A motor controller inside a foam model aeroplane loses about 8 W at full power. That heat has to leave through the belly.

- Datum: the underside of the circuit board.
- Two soft thermal pads, 1 mm thick, 11 × 28 mm each, lie under the board and cover 28.4 mm of its length.
- In the 6.4 mm between the pads, the motor wires' live joints lie over the part. A polyester film, 6 mm wide and 0.1 mm thick, is stuck on the part under them.
- The foam floor is 2 mm below the board. It has a window 32.2 mm long, in the direction of flight, and 26.6 mm wide. The part can rest on the floor beside the window.
- The outer skin is about 5 mm below the floor, with air passing at 10 to 20 m/s.
- No more than 12 mm below the floor.
- Air up to 40 °C; grass; fingers.
- The controller throttles back at 100 °C.
- 20,000 a year.

The part needs a flat top for the pads and fins along the airflow, which is a constant section: an aluminium 6063-T6 extrusion, sawn to 32 mm and tumbled.

The base is 32 mm wide and 1 mm thick, which fills the space between floor and pads. It overhangs the fins by 3 mm on each side, and these edges rest on the foam and take the glue.

Nine fins, 1 mm thick at 3.125 mm pitch, make a pack 26 mm wide that drops through the window with 0.3 mm each side. They are 11.5 mm deep, so their tips stand about 6.5 mm in the airstream. Corners are rounded by 0.4 mm for fingers.

The fin sides offer 9 × 2 × 11.5 × 32 = 6,620 mm². At 50 W/m²K all of it would shed 8 W at a rise of about 24 K. Only the tips are in free air, so the real rise is higher and must be tested. The tips alone offer 9 × (2 × 6.5 + 1) × 32 = 4,030 mm², which puts the rise near 40 K. Air at 40 °C and about 4 K across the pads (3 W/mK) leave 56 K before the controller throttles back, so on this sum the part has about 16 K to spare at steady full power.

Six fins, 8 mm deep at 5 mm pitch, would fill the same window, but their tips would stand only 3 mm in the airstream and offer 6 × (2 × 3 + 1) × 32 = 1,340 mm². The rise would be near 119 K, which misses by about 63 K.

With nine fins, in air at 40 °C, the metal is still at about 40 + 40 = 80 °C. That burns fingers, so the designer of the foam shells is asked for a "hot" mark on the belly beside the window, in letters 6 mm high. It is also about where polystyrene foam softens, so the rise with nine fins and the foam under the glued edges must be tested at steady full power.

The part in OpenSCAD (millimetres):

```openscad
// Heat sink. x runs along the airflow and z up; z = 0 is the top of the foam floor, 2 mm below the board's underside.

$fn = 96;

SINK_L = 32;
SINK_W = 32;
SINK_T = 1;
SINK_FINS = 9;
SINK_FIN_H = 11.5;
SINK_PITCH = 3.125;
SINK_R = 0.4;

eps = 0.01;

module profile() {
    translate([-SINK_W / 2, 0])
        square([SINK_W, SINK_T]);
    for (i = [0 : SINK_FINS - 1])
        translate([(i - (SINK_FINS - 1) / 2) * SINK_PITCH - SINK_T / 2, -SINK_FIN_H])
            square([SINK_T, SINK_FIN_H + eps]);
}

// Rounds the outer and the inner corners
module fillet(r) {
    offset(r = r) offset(delta = -r)
        offset(r = -r) offset(delta = r)
            children();
}

module sink() {
    rotate([90, 0, 90])
        linear_extrude(height = SINK_L, center = true)
            fillet(SINK_R) profile();
}

sink();
```
